We need a removable cover for each flank of an indoor truck, with the drive wheel showing through. Sizes are in mm: y to the rear from the axle, z above the floor.

1. Neighbouring covers end at y = −365 in front and begin at y = 178.5 behind. The deck's underside is at z = 328, the base plate's at z = 45. A plastic guard, screwed on from below, stands outside the cover from y = −395 to −158 and up to z = 66. It comes off before the cover.
2. M4 threads in the frame: y = −352, −262 and 164, each at z = 80 and 300. The welded frame scatters by about half a millimetre.
3. Wheel: radius 125, centre at y = 0, z = 125, moving 10.5 up and down and 5 fore and aft. The cover comes off past it.
4. A steel wheel arch mounts outside, concentric with the wheel. Its ring has an inner radius of 150 and five 4.5 holes on a radius of 163, every 45° from front to rear over the top. It is screwed on from outside. Behind the rearmost hole a flange of the frame lies against the cover, with a 12 mm hole that leaves room for a nut.
5. Painted, and exposed to knocks.
6. 200 a year, for both flanks.

Nothing here needs a bend. The cover is a flat blank of 1.5 mm DC01, 542.5 × 282 mm, cut by laser and powder coated. Flat blanks have no hand, so the same one serves both flanks; only the side from which its nuts are pressed in differs.

The wheel opening has a radius of 150 mm, matching the arch. It clears the tyre by 25 mm, and by about 13 mm with the wheel fully up. It runs out through the lower edge, and once the guard is off, the cover comes off sideways with the wheel in place. Left plain, the opening would meet the lower edge in two sharp points of about 58°, which can cut a hand and soon lose their paint, so both are rounded to a radius of 5 mm.

Six 5 mm holes take the M4 screws, which leaves 0.5 mm all round for the frame's scatter. Five 5.4 mm holes on the 163 mm radius hold clinched M4 nuts for the arch, because 1.5 mm is too thin for a thread.

The weakest place is the strip behind the wheel, 28 mm wide at axle height, less a 5.4 mm nut hole. The arch's ring lies over it and stiffens it.

The part in CadQuery (millimetres):

```python
"""Side cover, drawn flat: x runs to the rear from a point 90 mm ahead of the axle, and y is the height above the floor."""

import cadquery as cq

CLINCH = {3: (4.2, 6.3, 1.5), 4: (5.4, 7.9, 2), 5: (6.4, 8.7, 2)}  # shank, body, height
COVER_HOLE = 5

SKIN = 1.5
SHEET = 2
DECK_Z = 330
UNDER_DECK = DECK_Z - SHEET
BASE_Z = 45
SEAM = 0.5
SKIRT_Z, WALL_TOP = BASE_Z + SEAM, UNDER_DECK - SEAM
FRONT_SEAM_Y, REAR_SEAM_Y = -275, 268
COVER_SCREW_Z = (80, 300)
SIDE_SCREWS = [(y, z) for y in (-262, -172, 254) for z in COVER_SCREW_Z]
ARCH_R = 150
POINT_R = 5  # rounds the points where the wheel's opening meets the lower edge
AXLE_Y = 90
WHEEL_R = 125


def make_side_cover():
    return (
        cq.Workplane("XY")
        .moveTo(FRONT_SEAM_Y + SEAM, SKIRT_Z)
        .rect(REAR_SEAM_Y - FRONT_SEAM_Y - SEAM, WALL_TOP - SKIRT_Z, centered=False)
        .extrude(SKIN / 2, both=True)
        .moveTo(AXLE_Y, WHEEL_R)
        .circle(ARCH_R)
        .cutThruAll()
        .edges("|Z")
        .sort(lambda e: e.Center().x)[2:4]  # the two points lie between the front and the rear corners
        .fillet(POINT_R)
        .pushPoints(SIDE_SCREWS)
        .circle(COVER_HOLE / 2)
        .cutThruAll()
        .center(AXLE_Y, WHEEL_R)
        .polarArray(163, 0, 180, 5)
        .circle(CLINCH[4][0] / 2)
        .cutThruAll()
    )


result = make_side_cover()
```
